Needed: the bone of a robot's thigh, 100 a year, one design for left and right. Datum: middle of the knee axis; x outward, y back, z up.

- Knee: two taper roller bearings, 42 mm outside and 15 wide, flush with x = ±19. An 8 mm wide spacer ring between them is the shoulder for both; a 4 mm pin from below holds it. The shank's cheeks turn 1 mm beside them and fold back by 140°.
- Knee drive: axis at z = 196, body 120 mm across, inserted from +x. Its front lies at x = −11, with six M5 threads on a 110 mm circle, a 5 mm pin 55 mm from the axis toward the robot's front, and a 100 mm bearing ring 2 mm proud. A crank turns beyond x = −20.
- A rod from crank to shank, at x = −35, pushes or pulls with up to 12 kN.
- Top: a flat plate at z = 278 with M6 threads at (±25, ±26) and 5 mm pin holes at (0, ±28). It brings 237 N·m of bending.
- Covers are screwed to it, about 50 mm to each side.
- A cable clip is held by an M4 screw on the outer face, at y = 0, z = 92.

The rod's force is the hard case. It acts 35 mm beside the frame's middle, so 12 kN bends it sideways with 422 N·m. The cheeks allow only 38 mm of thickness.

At the waist, 42 mm wide, I pocket both sides and leave a 6 mm web between flanges of 7 mm, and of 5 mm higher up. There bending gives about 170 MPa and the direct load 21. 7075-T6 yields near 500 in thin plate, but at about 420 in the plate over 62 mm thick that the top flange needs; its life at that peak is to be tested.

The drive sits in a 120.6 mm bore that leaves an 8 mm plate in front to clamp the bearing ring, and a 5.7 mm collar round the body. The knee bore runs straight through, so both bearings are in line.

At the top a flange 62 mm wide reaches past the 38 mm body, so the M6 screws pass beside it. Two dowel holes for the drive and cover threads mirrored front to back let one part serve both legs.

It is milled from plate on both sides. The holes in its edges and flange are drilled in a jig.

CAD program (CadQuery, mm):

```python
"""Thigh frame."""

import math
import cadquery as cq

DRUM_Z = 196  # knee motor, above the knee
CLEARANCE = {5: 5.5, 6: 6.6}
COUNTERBORE = {5: 9}
TAPPED = {3: 7, 4: 10.5}  # depth of blind threads
SINK = 0.2  # of a head under the face
LEAD_IN = 0.5
PRESS = 0.02
DOWEL = {5: 12}  # lengths; half is pressed into one piece, and the other slips over it
DOWEL_ROOM = 1.5  # under a pin in a blind hole

# Large module
LARGE_D = 120
LARGE_BEARING = (70, 100, 13)  # crossed rollers: bore, outside, width
LARGE_PROUD = 2  # the bearing stands out of the housing and centres the link that carries the module
LARGE_PLATE = 8  # thickness of that link
LARGE_MOUNT = (5, 110)  # screw and dowel, bolt circle
LARGE_THROAT = (LARGE_BEARING[0] + LARGE_BEARING[1]) / 2 + 2  # what bears on the outer ring

THIGH_HALF = 19
THIGH_TOP = 278
THIGH_LEDGE = 11.5
THIGH_FLANGE = (31, 33)
THIGH_SCREWS, THIGH_DOWELS = [(x, y) for x in (-25, 25) for y in (-26, 26)], [(0, -28), (0, 28)]
SPACER_PIN = 4
KNEE_BEARING = (20, 42, 15)
KNEE_SEAT = KNEE_BEARING[1] - PRESS
RIGHT, LEFT, FRONT, BACK, UP = (1, 0, 0), (-1, 0, 0), (0, -1, 0), (0, 1, 0), (0, 0, 1)
FIXINGS = {
    "thigh front": [((s * THIGH_FLANGE[0], -15, 272), (s, 0, 0)) for s in (1, -1)] + [((THIGH_HALF, -15, 96), RIGHT)],
    "thigh back": [((s * THIGH_FLANGE[0], 15, 272), (s, 0, 0)) for s in (1, -1)] + [((4, 21, 92), BACK)],
}
CLIPS = {"thigh": ((THIGH_HALF, 0, 92), RIGHT)}


def polar(r, angle):
    return r * math.cos(math.radians(angle)), r * math.sin(math.radians(angle))


def band(workplane, circles):
    """A band laid anticlockwise round circles (u, v, radius); a negative radius bends it inward."""
    lines = []
    for (u, v, r), (p, q, s) in zip(circles, circles[1:] + circles[:1]):
        out = math.degrees(math.atan2(q - v, p - u) - math.acos((r - s) / math.hypot(p - u, q - v)))
        (a, b), (c, d) = polar(r, out), polar(s, out)
        lines.append((out, (u + a, v + b), (p + c, q + d)))
    outline = workplane.moveTo(*lines[-1][2])
    for (u, v, r), before, after in zip(circles, lines[-1:] + lines, lines):
        turn = (after[0] - before[0]) % 360 - 360 * (r < 0)
        a, b = polar(r, before[0] + turn / 2)
        outline = outline.threePointArc((u + a, v + b), after[1]).lineTo(*after[2])
    return outline.close()


def holes(part, plane, points, d, depth):
    return part.copyWorkplane(cq.Workplane(plane)).pushPoints(points).hole(d, depth)


def seat(x, z, side, d, depth):
    """A bore with its lead-in, open towards that side along x."""
    return (
        cq.Workplane("XY", origin=(x, 0, z))
        .polyline([(0, 0), (0, d / 2 + LEAD_IN), (-side * LEAD_IN, d / 2), (-side * depth, d / 2), (-side * depth, 0)])
        .close()
        .revolve(360, (0, 0, 0), (1, 0, 0))
    )


KNEE_X = LARGE_PLATE - THIGH_HALF  # the knee module's front

frame = band(
    cq.Workplane("YZ", origin=(-THIGH_HALF, 0, 0)),
    [(0, 0, 27), (51, 34, -30), (61, 108, -40), (0, DRUM_Z, 66), (33, THIGH_TOP - 3, 3),
     (-33, THIGH_TOP - 3, 3), (0, DRUM_Z, 66), (-61, 108, -40), (-51, 34, -30)],
).extrude(2 * THIGH_HALF)

# its screws pass beside the frame
flange = cq.Workplane("XY", origin=(0, 0, THIGH_TOP - THIGH_LEDGE)).box(
    2 * THIGH_FLANGE[0], 2 * THIGH_FLANGE[1], THIGH_LEDGE, centered=(True, True, False)
)
frame = frame.union(flange)

drum = cq.Workplane("YZ", origin=(KNEE_X, 0, DRUM_Z)).circle((LARGE_D + 0.6) / 2).extrude(THIGH_HALF - KNEE_X)
frame = frame.cut(drum)

# A foil picked at assembly makes the link press the bearing's outer ring by 0.05; the foil is left out.
screw, bolt_circle = LARGE_MOUNT
outside = cq.Plane((-THIGH_HALF, 0, DRUM_Z), FRONT, LEFT)
frame = frame.cut(seat(KNEE_X, DRUM_Z, 1, LARGE_BEARING[1], LARGE_PROUD))
frame = holes(frame, outside, [(0, 0)], LARGE_THROAT, LARGE_PLATE)
frame = (
    frame.copyWorkplane(cq.Workplane(outside))
    .polarArray(bolt_circle / 2, 30, 360, 6)
    .cboreHole(CLEARANCE[screw], COUNTERBORE[screw], screw + SINK, LARGE_PLATE)
)
frame = holes(frame, outside, [(-bolt_circle / 2, 0), (bolt_circle / 2, 0)], screw + PRESS, LARGE_PLATE)

for side in (1, -1):
    for half, low, high in ((14, 32, 82), (16, 103, 129)):  # I section
        pocket = (
            cq.Workplane("XY", origin=(side * (3 + THIGH_HALF) / 2, 0, (low + high) / 2))
            .box(THIGH_HALF - 3, 2 * half, high - low)
            .edges("|X")
            .fillet(7)
        )
        frame = frame.cut(pocket)
    frame = frame.cut(seat(side * THIGH_HALF, 0, side, KNEE_SEAT, 1))

frame = holes(frame, cq.Plane((THIGH_HALF, 0, 0), BACK, RIGHT), [(0, 0)], KNEE_SEAT, 2 * THIGH_HALF)
frame = holes(frame, cq.Plane.named("XY"), [(0, 0)], SPACER_PIN, 30)

top = cq.Plane((0, 0, THIGH_TOP), RIGHT, UP)
frame = holes(frame, top, THIGH_SCREWS, CLEARANCE[6], THIGH_LEDGE)
frame = holes(frame, top, THIGH_DOWELS, 5 - PRESS, DOWEL[5] / 2 + DOWEL_ROOM)  # blind and tight

at, way = CLIPS["thigh"]
frame = holes(frame, cq.Plane(at, UP, way), [(0, 0)], 4, TAPPED[4])

# M3 holes for the screws of the shells; it serves both legs
threads = {
    ((x, s * y, z), (u, s * v, w))
    for name in ("thigh front", "thigh back")
    for (x, y, z), (u, v, w) in FIXINGS[name]
    for s in (1, -1)
}
for at, way in sorted(threads):
    frame = holes(frame, cq.Plane(at, UP, way), [(0, 0)], 3, TAPPED[3])

result = frame
```
